- One of two arms that carry a vacuum chamber's rear door, 15 kg, on upright hinge pins 220 mm apart. The door's middle is 186 from the pins.
- Datum: the pin's axis, door shut.
- Pin: 8 mm, fixed in a block whose lugs are 20.2 apart. The floor between the lugs lies 14 from the axis, toward the chamber.
- Door: its outer face lies 10 from the axis, toward the chamber, and begins 58 to the side. It has M6 threads, 12 deep, at 74 and 96.
- The door opens by hand to about 100° and must stop there.
- Shut, it must settle flat on a rubber seal, and the hinge must not hold it off. The seal, of 5.33 cord, stands 1.2 proud until it is squeezed; its near side runs 68 from the axis, its far side 304. A latch with an M8 star knob, 341 from the axis, draws the door shut.
- Room air; 60 a year.

Air pressure, not the hinge, has to seat this door. The eye is therefore bored 8.2 for the 8 mm pin, and the play, 0.1 each way, takes up small errors in height, so that the door lies flat once its seal is squeezed. It does not make up for the 1.2 by which the free seal stands proud: the door meets the near side first, with the far side still about 4 mm off, and the latch must draw it in before the pump starts. At up to 4 N per mm of cord that takes about 0.7 kN on the knob; 3 N m by hand gives 1.9.

The strap is a 20 x 20 bar of 304, milled on its side so that eye, back and stop come from one outline. Its underside lies on the door, 10 from the axis. At 20 wide it has 0.1 on each side between the lugs, so the door drops no further than that. The two pins, 220 apart, keep it from sagging: the play in the eyes lets its far edge down by 0.3.

Two M6 screws hold it. Their heads sink 8 deep, which leaves 12 mm of metal under them, and M6 x 20 screws then reach 8 into the door.

The stop costs no extra piece: a heel on the eye reaches 15.8 from the axis, and the floor is at 14. It lands at about 100°. Its lever is only 7 mm, so it limits a door that is guided by hand, not one that is thrown open.

The model, in OpenSCAD:

```openscad
// Hinge strap, door shut. z = 0 is the chamber's face, on which the door closes;
// the pin's axis runs along y at x = 0, z = 30, and the door lies toward -x.

$fn = 96;

CLEAR_6 = 6.6;
DOOR_T = 20;
HINGE_X = 186;
HINGE_OUT = 30;
HINGE_SCREW_XS = [90, 112];
HINGE_W = 50;
HINGE_GAP = 20.2;
HINGE_PIN = 8;
STRAP_T = 12;
eps = 0.01;

function polar(r, angle) = [r * cos(angle), r * sin(angle)];

module holes(d, z0, z1, points = [[0, 0]]) {
    for (p = points)
        translate([p[0], p[1], z0])
            cylinder(d = d, h = z1 - z0);
}

STRAP_EYE = HINGE_PIN + 0.2;  // the play lets the door settle flat on its seal
STRAP_SINK = 11;

eye = HINGE_OUT - DOOR_T;
length = HINGE_X + 10 - HINGE_SCREW_XS[0];
heel = 15.8;
slant = 38;
spread = acos(eye / heel);
fixings = [for (x = HINGE_SCREW_XS) [x - HINGE_X, 0]];

module profile() {
    circle(r = eye);
    translate([-length, -eye])
        square([length, 2 * eye]);
    polygon([
        [0, 0],
        polar(eye, slant - spread),
        polar(heel, slant),
        polar(eye, slant + spread)
    ]);  // the heel stops the door
}

module strap() {
    difference() {
        translate([0, 0, HINGE_OUT])
            rotate([90, 0, 0])
                linear_extrude(height = HINGE_GAP - 0.2, center = true)
                    profile();
        translate([0, 0, HINGE_OUT])
            rotate([90, 0, 0])
                cylinder(d = STRAP_EYE, h = HINGE_W, center = true);
        holes(CLEAR_6, DOOR_T - eps, HINGE_OUT + eye + eps, fixings);
        holes(STRAP_SINK, DOOR_T + STRAP_T, HINGE_OUT + eye + eps, fixings);
    }
}

strap();
```
